- Stands on a robot arm's first link at the elbow, holds the second link's belt pulley still, and carries vacuum up to a swivel.
- Levels in mm from the link floor's top, on the elbow's axis.
- Floor: recess 36 across, 4.5 deep; four 3.4 holes on 27, at 45° to the link. A hose nipple, 2.5 across, comes in at −2.25 from the shoulder's side.
- +1.3 to +29.3: turning parts, bore 18.
- +33 to +38: ball bearing 15 × 24 × 5, inner ring 17.9 outside.
- Then a spacer to +42.5, pulley to +52.5 (hole 15, flats 13.5), washer to +53.7, nut M15 × 1 to +57.7.
- Swivel in the top: two bearings 4 × 9 × 4 over a seal 8 × 2.
- Load from the payload: 1 kg braked at 7 m/s², 60 beside the wrist, is 0.42 N m; the pulleys halve it to 0.21.
- 600 a year.

One turned piece of 304 is shaft, foot and vacuum pipe, so the air crosses no joint between foot and swivel.

The turning parts leave a bore of 18; a stem of 17 keeps 0.5 of air. At +33 it steps down to 15. That shoulder touches only the bearing's inner ring, and the nut draws bearing, spacer, pulley and washer down onto it. Two flats, 13.5 apart, set the pulley's angle and take the torque.

The top is bored 9 for both swivel bearings and 8 below them for the seal, which leaves 2.25 of wall at the flats. A 5 mm passage goes on down and stops 0.75 short of the underside. There a 2.5 cross hole meets it from the nipple. The foot is 4.5 thick, so this hole has 1.0 of metal above and below.

Four M3 threads in the foot take screws from under the floor, between which the cross hole passes.

The part in CadQuery (millimetres):

```python
"""Elbow post. Stands on the first link and holds the second link's driving pulley; the vacuum rises through it."""

import cadquery as cq

FLANGE_SHEET = 1.21
SLIP = 0.04
LEAD_IN = 0.5  # chamfer on bores and spigots
EDGE = 0.5
BALL_BEARINGS = {684: (4, 5.6, 9, 4), 6802: (15, 17.9, 24, 5)}  # bore, inner ring, outside, width
NIPPLE_D = 2.5
PLATE_TOP = 580  # over the body's underside
FIRST_Z = PLATE_TOP + 240
PULLEY_WIDTH = 10
POST_FLANGE, POST_THICK, POST_D, POST_SEAT, POST_FLATS = 36, 4.5, 17, 15, 13.5
POST_SCREW_CIRCLE = 27
SECOND_Z = PLATE_TOP + 274
WELL_FLOOR = 4
SECOND_BELT_Z = 13.5
POST_NUT = (21, 4)
LINK_STEP = SECOND_Z - FIRST_Z
POST_NUT_Z = SECOND_BELT_Z + PULLEY_WIDTH / 2 + FLANGE_SHEET
POST_FLATS_Z, POST_TOP = SECOND_BELT_Z - PULLEY_WIDTH / 2 - 0.5, POST_NUT_Z + POST_NUT[1] + EDGE
_, _, SWIVEL_RACE, SWIVEL_RACE_WIDTH = BALL_BEARINGS[684]
SWIVEL_SEAL_OD, SWIVEL_SEAL_FLOOR = 8, 10.2
PASSAGE_D = 5

shoulder, top = LINK_STEP + WELL_FLOOR - BALL_BEARINGS[6802][3], LINK_STEP + POST_TOP
middle = -POST_THICK / 2  # level of the nipple in the flange

post = (
    cq.Workplane("XY", origin=(0, 0, -POST_THICK))
    .circle((POST_FLANGE - SLIP) / 2)
    .extrude(POST_THICK)
    .union(cq.Workplane("XY").circle(POST_D / 2).extrude(shoulder))
    .union(cq.Workplane("XY", origin=(0, 0, shoulder)).circle(POST_SEAT / 2).extrude(top - shoulder))  # ends in M15 x 1
)
post = post.faces("<Z").edges().chamfer(EDGE)
post = post.faces(">Z").edges().chamfer(EDGE)

# Two ball bearings on a step, the seal behind them, and the passage with the drill's point
swivel_seat = (
    cq.Workplane("XZ")
    .polyline([
        (0, top),
        (SWIVEL_RACE / 2 + LEAD_IN, top),
        (SWIVEL_RACE / 2, top - LEAD_IN),
        (SWIVEL_RACE / 2, top - 2 * SWIVEL_RACE_WIDTH),
        (SWIVEL_SEAL_OD / 2, top - 2 * SWIVEL_RACE_WIDTH),
        (SWIVEL_SEAL_OD / 2, top - SWIVEL_SEAL_FLOOR),
        (PASSAGE_D / 2, top - SWIVEL_SEAL_FLOOR),
        (PASSAGE_D / 2, middle),
        (0, middle - 0.3 * PASSAGE_D),
    ])
    .close()
    .revolve(360, (0, 0, 0), (0, 1, 0))
)

# Blind hole for the nipple, from the flange's rim into the passage
nipple_hole = (
    cq.Workplane("XY", origin=(0, 0, middle))
    .polyline([
        (-POST_FLANGE / 2, 0),
        (-POST_FLANGE / 2, NIPPLE_D / 2),
        (-1, NIPPLE_D / 2),
        (-1 + 0.3 * NIPPLE_D, 0),
    ])
    .close()
    .revolve(360, (0, 0, 0), (1, 0, 0))
)

screws = (
    cq.Workplane("XY", origin=(0, 0, -POST_THICK))
    .polarArray(POST_SCREW_CIRCLE / 2, 45, 360, 4)
    .circle(3 / 2)  # M3
    .extrude(POST_THICK)
)

# Two flats that face along x
flats = (
    cq.Workplane("XY", origin=(0, 0, LINK_STEP + POST_FLATS_Z))
    .rarray(1.5 * POST_FLATS, 1, 2, 1)
    .rect(POST_FLATS / 2, 2 * POST_FLATS)
    .extrude(POST_TOP - POST_FLATS_Z)
)

result = post.cut(swivel_seat).cut(nipple_hole).cut(screws).cut(flats)
```
